Upper half of a balance's housing, 210 x 340 mm, under a glass draft shield; 3,000 a year. Datum: its middle, bench z 0, y rearward.

Lower shell: seam z 31 in front, 55 behind; 3.5 mm screws rise at (±76, 94, 75.5), (±76, -4, 75.5), (0, -147, 40).

On the deck, z 90: posts, M4 screws from below at (±79.5, -46.5), (±75.5, 117.5), pin holes 2.6 mm at (±76.2, -41.8), (±76.5, 123.5).

Glass, 3 mm: doors at x ±83, y from -41.5, foot z 85; panes at y -50.5 and 123, 149 and 143 wide, foot z 89. A 1 mm steel floor ends flush.

A 5 mm weighing stem at (0, 22) must stay free and dry. Round it, under the deck, the weighing cell's cover has a 17.2 mm hole, top z 85.3.

Let into the deck: a 15 mm bubble level at (63, -25), a 3 mm earth pin at (-62, -24).

Behind: a power socket at x -69 and a D-sub at x 69, both z 51, in a 1.5 mm plate, rear face y 152, top z 71.

Panel: 16° slope through (0, -68, 78), 4 N keys; from there along it, square 2.2 mm board screws at (±78.5, -12), (±68, -65), (±13.5, -69), seated 7.5 mm deep; keys at (0, -69), (±27, -69), (±54, -69); a 141 x 44 x 1 mm window about (0, -31), its edge under a 0.3 mm keypad film.

Two things meet on this deck: a shield that has to stand square, and a stem that nothing may touch. Injection-moulded ABS gives deck, grooves and bosses in one piece, and the volume repays the mould.

The grooves are 3.6 mm wide at their narrowest, 0.3 mm more than the glass on each side. Each post stands over a boss 8.5 mm deep, which its M4 screw clamps. A moulded pin 3 mm high keeps the post from turning on that one screw.

Round the stem a collar rises 4 mm above the deck, so a spill runs past it. Its bore is 11 mm at the narrowest and leaves 3 mm all round the stem.

The panel lies 16 degrees off square to the mould's pull. The walls of its recesses therefore follow the pull, and the pilot holes for the board's screws are drilled afterwards, square to the panel.

The model, in FreeCAD:

```python
"""Upper shell."""

import math
import FreeCAD as App
import Part
from FreeCAD import Vector

DRAFT, WALL, BLEND = 1, 3, 2
SHUT_OFF = 4


def pairs(*points):
    return [(side * x, *rest) for x, *rest in points for side in (-1, 1)]


SEAM_OUTLINE = (-170, 170, 98, 99, (16, 6.5, 8), (36, 24))
DECK_OUTLINE = (-58, 158, 88.5, 88.5, (1.5, 0, 4.5), (8, 8))
KEYPAD_OUTLINE = (-92, -2.5, 82, 87.5, (11, 2.5, -2.5), (32, 2))
SEAM = [(200, 52.5), (0, 54), (-200, 25)]  # side lines as (y, z)
SHOULDER = [(175, 76.5), (100, 79.5), (0, 76.5), (-100, 65), (-135, 56.5), (-175, 43)]
UPPER_LEAN = (9.5, 7, 4)
DECK_Z = 90
CEILING_Z = 86.5
LIP = 2
PANEL = App.Placement(Vector(0, -68, 78), App.Rotation(Vector(1, 0, 0), 16))
TOWERS = pairs((76, 94, 75.5), (76, -4, 75.5)) + [(0, -147, 40)]  # screws between the shells
SOCKET_X = 69
SOCKET_Z = 51
SOCKET_Y = 152
SOCKET_T = 1.5
SOCKET_TOP = 71
SOCKET_OPENINGS = [(-SOCKET_X, 19, 18), (SOCKET_X, 20, 36)]  # x, width at the seam, height; a D-sub hood is 16 x 33
POCKET_HALF = 12
POCKET_WALL = 2
LEVEL_AT = (63, -25)
LEVEL_D = 15
LEVEL_H = 7
REAR_BOSS = (0, 143)
EARTH_AT = (-62, -24)
FILM_T = 0.3
KEY_RISE = 0.5
KEY_PITCH = 27
KEY_Y = -69
KEY_GAP = 0.15
KEYS = [(k * KEY_PITCH, KEY_Y) for k in range(-2, 3)]
WINDOW, WINDOW_Y, WINDOW_T, WINDOW_LAP = (136, 39), -31, 1, 2.5
SWITCH_H = 9.5
DISPLAY_Z = KEY_RISE - FILM_T - KEY_GAP - SWITCH_H  # the board's top face
DISPLAY_SCREWS, PILOT_D, PILOT_DEPTH = pairs((78.5, -12), (68, -65), (KEY_PITCH / 2, KEY_Y)), 1.8, 5.4
SPACER_T, SPACER_SQUEEZE = 2.5, 0.5  # rubber spacers hold the board against its screw heads, which set the keys' gap by 0.4 each way
BOSS_Z = DISPLAY_Z + SPACER_T - SPACER_SQUEEZE
GLASS = 3
GLASS_PLAY = 0.3
EDGE_PLAY = 0.7
GROOVE = GLASS + 2 * GLASS_PLAY
DOOR_X, DOOR_Y, TRACK_Z, TRACK_NOTCH = 83, (-41.5, 127), 85, (-27, 89)
PANES = {"front": (-50.5, 149), "rear": (123, 143)}  # y, width
FRONT_POST, FRONT_PORT, FRONT_PIN = (72, 87, -54, -38), (79.5, -46.5), (76.2, -41.8)  # x and y, from and to
REAR_POST, REAR_PORT, REAR_PIN = (69, 80.5, 112, 127), (75.5, 117.5), (76.5, 123.5)
PINS, POST_PIN_D, POST_PIN_H, PORT_HOLE = pairs(FRONT_PIN, REAR_PIN), 2.6, 3, 4.1  # moulded pins keep each post square
PORTS = pairs(FRONT_PORT, REAR_PORT)
PORT_Z = 81.5
FLOOR_T, FLOOR_HALF, FLOOR_PLAY, NECK_D = 1, 77.8, 0.5, 16
FLOOR_Z, NECK_TOP = DECK_Z - FLOOR_T, DECK_Z + 4
PAN_Y = 22
SCOOP_AT = (69.5, 66)
SCOOP_D = 22
SCOOP_DEPTH = 8
COVER_TOP = 85.3
COVER_T = 0.8


def depth_in(side, at):
    """How far a point lies inside a bowed side, and the direction further in."""
    p, q, bow = side
    inward = Vector(p.y - q.y, q.x - p.x, 0).normalize()
    if not bow:
        return (at - p).dot(inward), inward
    radius = ((q - p).Length ** 2 / 4 + bow ** 2) / (2 * bow)
    arm = ((p + q) * 0.5 + inward * (radius - bow) - at) * math.copysign(1, bow)
    depth = radius - math.copysign(arm.Length, bow)
    return depth, arm.normalize()


def rounding(one, two, radius):
    """Start, middle and end of the arc that rounds the corner between two sides."""
    at = two[0]
    for _ in range(10):
        (d, n), (e, m) = depth_in(one, at), depth_in(two, at)
        d, e, k = radius - d, radius - e, n.x * m.y - n.y * m.x
        at = at + Vector((d * m.y - e * n.y) / k, (e * n.x - d * m.x) / k, 0)
    return at - n * radius, at - (n + m).normalize() * radius, at - m * radius


def outline(sizes, front=0, side=None, rear=None):
    """A plan outline of four bowed sides with round corners, drawn in by so much at front, side and rear."""
    side, rear = (front if v is None else v for v in (side, rear))
    y0, y1, x0, x1, bows, radii = sizes
    a, b = (x0 - side, y0 + front + bows[0]), (x1 - side, y1 - rear - bows[2])
    corners = [Vector(x, y, 0) for x, y in ((-a[0], a[1]), a, b, (-b[0], b[1]))]
    sides = list(zip(corners, corners[1:] + corners[:1], (*bows, bows[1])))
    bends = [rounding(sides[i - 1], sides[i], max(radii[i // 2] - side, 0.8)) for i in range(4)]
    edges = []
    for i in range(4):
        bend = bends[(i + 1) % 4]
        start, end = bends[i][2], bend[0]
        if sides[i][2]:
            middle = (start + end) * 0.5
            depth, inward = depth_in(sides[i], middle)
            edges.append(Part.Arc(start, middle - inward * depth, end).toShape())
        else:
            edges.append(Part.LineSegment(start, end).toShape())
        edges.append(Part.Arc(*bend).toShape())
    return Part.Wire(edges)


def side_line(points, rise=0):
    points = [Vector(0, y, z + rise) for y, z in points]
    if len(points) == 3:
        return Part.Arc(*points).toShape()
    curve = Part.BSplineCurve()
    curve.interpolate(points)
    return curve.toShape()


def height(points, y):
    return sum(z * math.prod((y - v) / (u - v) for v, _ in points if v != u) for u, z in points)


def between(low, high):
    """What lies between two side lines, across the whole width."""
    (a, b), (c, d) = ([edge.valueAt(u) for u in edge.ParameterRange] for edge in (low, high))
    rim = Part.Wire([low, Part.makeLine(b, d), high, Part.makeLine(c, a)])
    return Part.Face(rim).translated(Vector(-150, 0, 0)).extrude(Vector(300, 0, 0))


def spline(points, way0, way1):
    """A smooth cubic through five points at the times 0 to 4, with its speed given at both ends."""
    p0, p1, p2, p3, p4 = points
    c1, c5 = p0 + way0 * (1 / 3), p4 - way1 * (1 / 3)
    a, b = p1 * 12 - c1 * 3, p3 * 12 - c5 * 3
    c3 = (p2 * 42 - a - b) * (1 / 24)
    poles = [p0, c1, (a - c3 * 2) * (1 / 7), c3, (b - c3 * 2) * (1 / 7), c5, p4]
    curve = Part.BSplineCurve()
    curve.buildFromPolesMultsKnots(poles, [4, 1, 1, 1, 4], [0.0, 1.0, 2.0, 3.0, 4.0], False, 3)
    return curve.toShape()


def belt(far, lean, slab, inset=0):
    """The part of the slab inside the bellied wall that leans in from the seam to the side line far."""
    rings = []
    for t in (-0.25, 0.45, 1.15):
        def lifted(p):
            return Vector(p.x, p.y, (1 - t) * height(SEAM, p.y) + t * height(far, p.y))

        sides = []
        for edge in outline(SEAM_OUTLINE, *(inset + v * (0.45 * t + 0.55 * t * t) for v in lean)).Edges:
            u0, u1 = edge.ParameterRange
            points = [lifted(edge.valueAt(u0 + (u1 - u0) * k / 4)) for k in range(5)]
            ways = [(lifted(edge.valueAt(u) + edge.tangentAt(u) * 0.01) - lifted(edge.valueAt(u))) * (25 * edge.Length) for u in (u0, u1)]
            sides.append(spline(points, *ways))
        rings.append(Part.Wire(sides))
    pieces, _ = slab.generalFuse([Part.makeLoft(rings, False, False, False, 8)])
    return min(pieces.Solids, key=lambda piece: piece.BoundBox.XLength)


def rectangle(x, y, z, width, depth):
    """A level rectangle about its middle."""
    w, d = width / 2, depth / 2
    return Part.makePolygon([Vector(x + i * w, y + j * d, z) for i, j in ((-1, -1), (1, -1), (1, 1), (-1, 1), (-1, -1))])


def block(x0, x1, y0, y1, z0, z1, angle=DRAFT):
    """A box that narrows from z0 to z1; a negative angle widens it."""
    d = 2 * abs(z1 - z0) * math.tan(math.radians(angle))
    ends = [rectangle((x0 + x1) / 2, (y0 + y1) / 2, z, abs(x1 - x0) - less, abs(y1 - y0) - less) for z, less in ((z0, 0), (z1, d))]
    return Part.makeLoft(ends, True, True)


def peg(at, d, z0, z1, angle=DRAFT):
    """A round boss or core pin that narrows from z0 to z1; a negative angle widens it."""
    h, base, way = abs(z1 - z0), Vector(*at, z0), Vector(0, 0, z1 - z0)
    if not angle:
        return Part.makeCylinder(d / 2, h, base, way)
    return Part.makeCone(d / 2, d / 2 - h * math.tan(math.radians(angle)), h, base, way)


def tapered(sizes, z0, z1, inset0, inset1):
    return Part.makeLoft([outline(sizes, *inset).translated(Vector(0, 0, z)) for z, inset in ((z0, inset0), (z1, inset1))], True, True)


def softened(solid, end, radius):
    """The solid with the rim of its lowest (0) or highest (-1) face rounded."""
    return solid.makeFillet(radius, sorted(solid.Faces, key=lambda face: face.CenterOfMass.z)[end].Edges)


def new_edges(solid, *parts):
    """The edges of the solid along which its parts meet."""
    old = Part.Compound([edge for part in parts for edge in part.Edges])
    return [e for e in solid.Edges if old.distToShape(Part.Vertex(e.valueAt(sum(e.ParameterRange) / 2)))[0] > 0.001]


def upper_body(wall=0):
    """The upper shell as a solid; with a wall, the room inside it."""
    pad, edge = (KEYPAD_OUTLINE[0], 14, *KEYPAD_OUTLINE[2:4], (*KEYPAD_OUTLINE[4][:2], 0), KEYPAD_OUTLINE[5]), 1.4 - wall / 5
    deck = tapered(DECK_OUTLINE, 60, DECK_Z - wall * (DECK_Z - CEILING_Z) / WALL, (wall - 21, wall - 4.5, wall - 3), (wall / 2, wall, wall))
    panel = tapered(pad, -16, -wall, (wall - 4.8, wall - 7.5, 0), (wall - 1.5, wall - 1.5, 0))
    body = belt(SHOULDER, UPPER_LEAN, between(side_line(SEAM, -1 if wall else 0), side_line(SHOULDER, -wall)), wall)
    body = softened(body, -1, wall / 2 or BLEND)
    for rise in (softened(deck, -1, edge), softened(panel, -1, edge).transformed(PANEL.toMatrix())):
        joined = body.fuse(rise)
        body = joined if wall else joined.makeFillet(BLEND, new_edges(joined, body, rise))
    return body


def seam_band(low, high, inset, lean):
    return belt(SHOULDER, (lean,) * 3, between(side_line(SEAM, low), side_line(SEAM, high)), inset)


def socket_notches():
    """The rear openings, as notches in the rim of the shell. The mould shuts on their sides, so these lean"""
    mouth, flare = height(SEAM, SEAM_OUTLINE[1]) - 5, 5 * math.tan(math.radians(SHUT_OFF))
    notches = []
    for x, w, h in SOCKET_OPENINGS:
        notch = block(x - w / 2 - flare, x + w / 2 + flare, SOCKET_Y - 2.5, 180, mouth, SOCKET_Z + h / 2, SHUT_OFF)
        top = max(notch.Faces, key=lambda face: face.CenterOfMass.z)
        notches.append(notch.makeFillet(1.5, [e for e in top.Edges if e.BoundBox.XLength < 0.1]))
    return notches


def socket_pockets(root, tip):
    """Walls that shut each rear opening off from the inside; the socket plate lies against them."""
    half, inner = POCKET_HALF + POCKET_WALL, POCKET_HALF - 0.4
    return [block(x - half, x + half, SOCKET_Y, 175, root, tip, 0.5).cut(block(x - inner, x + inner, SOCKET_Y + POCKET_WALL + 0.4, 176, root, tip, -0.5)) for x, *_ in SOCKET_OPENINGS]


def floor_recess():
    """The floor's recess in the deck, which runs on into the panes' grooves."""
    half, (y0, _), (y1, _) = FLOOR_HALF + FLOOR_PLAY, *PANES.values()
    gap = 0.9 - FLOOR_PLAY
    x0, x1, y2, y3 = FRONT_POST[0] - gap, REAR_POST[0] - gap, FRONT_POST[3] + gap, REAR_POST[2] - gap
    side = [(x0, y0), (x0, y2), (half, y2), (half, y3), (x1, y3), (x1, y1)]
    points = [Vector(x, y, FLOOR_Z) for x, y in side + [(-x, y) for x, y in side[::-1]]]
    recess = Part.Face(Part.makePolygon(points + points[:1])).extrude(Vector(0, 0, 2))
    recess = recess.makeFillet(1.5, [e for e in recess.Edges if e.BoundBox.ZLength > 1])
    grooves = [Part.makeBox(w + 2 * EDGE_PLAY, GROOVE, 2, Vector(-w / 2 - EDGE_PLAY, y - GROOVE / 2, FLOOR_Z)) for y, w in PANES.values()]
    return recess.multiFuse(grooves).removeSplitter()


def upright(wire, depth):
    """A pocket in the sloping panel, with its walls along the mould's pull."""
    return Part.Face(wire).translated(Vector(0, 0, -depth)).transformed(PANEL.toMatrix()).extrude(Vector(0, 0, depth + 1))


def upper_recesses():
    """All that is sunk into the upper shell from above."""
    pane = rectangle(0, WINDOW_Y, 0, WINDOW[0] + 2 * WINDOW_LAP + 1, WINDOW[1] + 2 * WINDOW_LAP + 1)
    cuts = [upright(outline(KEYPAD_OUTLINE, -0.3), FILM_T), upright(pane, FILM_T + WINDOW_T), floor_recess()]
    for side in (-1, 1):
        cuts += [block(side * DOOR_X - GROOVE / 2, side * DOOR_X + GROOVE / 2, DOOR_Y[0], 170, TRACK_Z, DECK_Z + 1, -DRAFT)]
        notch = [(TRACK_NOTCH[0] - 1, DECK_Z + 1), (TRACK_NOTCH[0] + 4.5, TRACK_Z + 0.5), (TRACK_NOTCH[1] - 4.5, TRACK_Z + 0.5), (TRACK_NOTCH[1] + 1, DECK_Z + 1)]
        rim = Part.makePolygon([Vector(side * DOOR_X, y, z) for y, z in notch + notch[:1]])
        cuts += [Part.Face(rim).extrude(Vector(side * 10, 0, 0))]
    cuts += [peg(LEVEL_AT, LEVEL_D + 0.2, FLOOR_Z - LEVEL_H, DECK_Z, -DRAFT), softened(peg(SCOOP_AT, SCOOP_D, DECK_Z + 0.5, FLOOR_Z - SCOOP_DEPTH, 5), 0, 3)]
    cuts += [peg(at, PORT_HOLE, PORT_Z - 0.5, DECK_Z + 1, -0.5) for at in PORTS]
    return cuts


def stem_hole():
    """Through the neck, which rises under the pan and dips into the cell's cover."""
    return peg((0, PAN_Y), NECK_D - 4.6, COVER_TOP - 3, NECK_TOP)


def upper_room():
    """The room inside the upper shell, less the bosses, ribs and walls that stand in it."""
    body = upper_body(WALL)
    tracks = [block(s * (DOOR_X - 4.5), s * 95, DOOR_Y[0] - 3, 165, DECK_Z, TRACK_Z - 2.5) for s in (-1, 1)]
    room = body.cut(tracks)
    room = room.makeFillet(0.7, new_edges(room, body, *tracks))
    room = room.cut(socket_pockets(DECK_Z, SOCKET_Z))
    room = room.cut([peg(at, 9, DECK_Z, PORT_Z) for at in PORTS] + [peg(LEVEL_AT, LEVEL_D + 5.5, DECK_Z, FLOOR_Z - LEVEL_H - 2.5)])
    room = room.cut([peg(SCOOP_AT, SCOOP_D + 4.4, DECK_Z, FLOOR_Z - SCOOP_DEPTH - 2.5, 5), peg((0, PAN_Y), NECK_D, DECK_Z, COVER_TOP - COVER_T - 0.5)])
    room = room.cut([peg((x, y), 7.8, z + 16, z).cut(peg((x, y), 2.85, z, z + 11.5, 0.5)) for x, y, z in TOWERS])
    for x, in pairs((SOCKET_X - POCKET_HALF - POCKET_WALL / 2,)):  # forked ribs take the top edge of the socket plate
        slot = block(x - 2, x + 2, SOCKET_Y - SOCKET_T - 0.2, SOCKET_Y + 0.15, SOCKET_TOP + 0.8, SOCKET_TOP - 5, -0.5)
        room = room.cut(block(x - 1.1, x + 1.1, SOCKET_Y - 6, SOCKET_Y + 1, DECK_Z, SOCKET_TOP - 4, 0.5).cut(slot))
    above = Part.makeBox(300, 300, 40, Vector(-150, -150, BOSS_Z)).transformed(PANEL.toMatrix())
    for at in DISPLAY_SCREWS:
        middle = PANEL.multVec(Vector(*at, BOSS_Z + 2))
        room = room.cut(peg((middle.x, middle.y), 6.4, middle.z + 9, middle.z - 6).common(above))
    return room


def upper_moulding():
    shell = upper_body().fuse([peg(REAR_BOSS, 22, DECK_Z - 0.5, DECK_Z + 3, 35)] + [peg(at, POST_PIN_D - 0.1, DECK_Z - 0.5, DECK_Z + POST_PIN_H) for at in PINS])
    shell = shell.cut(upper_room())
    shell = shell.cut(seam_band(-1, LIP + 0.2, 1.5, 4))
    shell = shell.cut(peg(REAR_BOSS, 15, CEILING_Z - 1, DECK_Z, 20))
    shell = shell.cut(upper_recesses() + socket_notches())
    shell = shell.fuse(peg((0, PAN_Y), NECK_D, FLOOR_Z - 1, NECK_TOP))
    shell = shell.cut([stem_hole(), peg(REAR_BOSS, 14, DECK_Z + 3, DECK_Z + 2.6), peg(EARTH_AT, 3.1, CEILING_Z - 1, FLOOR_Z, 0)])
    shell = shell.cut(upright(rectangle(0, WINDOW_Y, 0, *WINDOW), WALL + 0.5))
    return shell.cut([upright(Part.Wire([Part.makeCircle(6, Vector(*at, 0))]), WALL + 0.5) for at in KEYS])


def turned(*points):
    """A piece of revolution about Z from the (radius, z) corners of its section."""
    section = Part.makePolygon([Vector(r, 0, z) for r, z in points + points[:1]])
    return Part.Face(section).revolve(Vector(0, 0, 0), Vector(0, 0, 1), 360)


pilot = turned((0, -1), (PILOT_D / 2, -1), (PILOT_D / 2, PILOT_DEPTH), (0, PILOT_DEPTH + 0.3 * PILOT_D))  # drilled square to the panel

result = upper_moulding().cut([pilot.translated(Vector(*at, BOSS_Z)).transformed(PANEL.toMatrix()) for at in DISPLAY_SCREWS])
Part.show(result)
```
